A filter fan needs a rating label that stays readable for the unit's life inside a control cabinet.

It goes on the outer side wall of the PC-ABS housing, in a flat field 59 mm long, 13 mm high and 0.15 mm deep. The housing is pushed through a sheet-metal cutout at mounting, and the cutout's edge can scrape along this wall, so nothing may stand out of the field. Workers place the label by hand.

Conditions are -40 to +55 °C, some damp, and an occasional wipe. Make it as large as the field sensibly allows, since the type is small. 60,000 a year.

What threatens this label is the cutout's edge, so thickness comes first. Self-adhesive polyester film 0.1 mm thick lies 0.05 mm below the wall in its 0.15 mm field. Polyester also stands damp and wiping, where paper would not.

The label is 56 x 11.6 mm. That leaves 1.5 mm at each end and 0.7 mm above and below, enough to place it by hand without an edge riding up on the field's border. The corners are rounded to 0.6 mm, as sharp ones lift first.

A steel-rule die cuts the plain outline from the film.

The part in build123d (millimetres):

```python
"""Label."""

from build123d import *

LABEL_L = 56
LABEL_W = 11.6
LABEL_T = 0.1
LABEL_R = 0.6

with BuildPart() as label:
    with BuildSketch():
        RectangleRounded(LABEL_L, LABEL_W, LABEL_R)
    extrude(amount=LABEL_T)

result = label.part
```
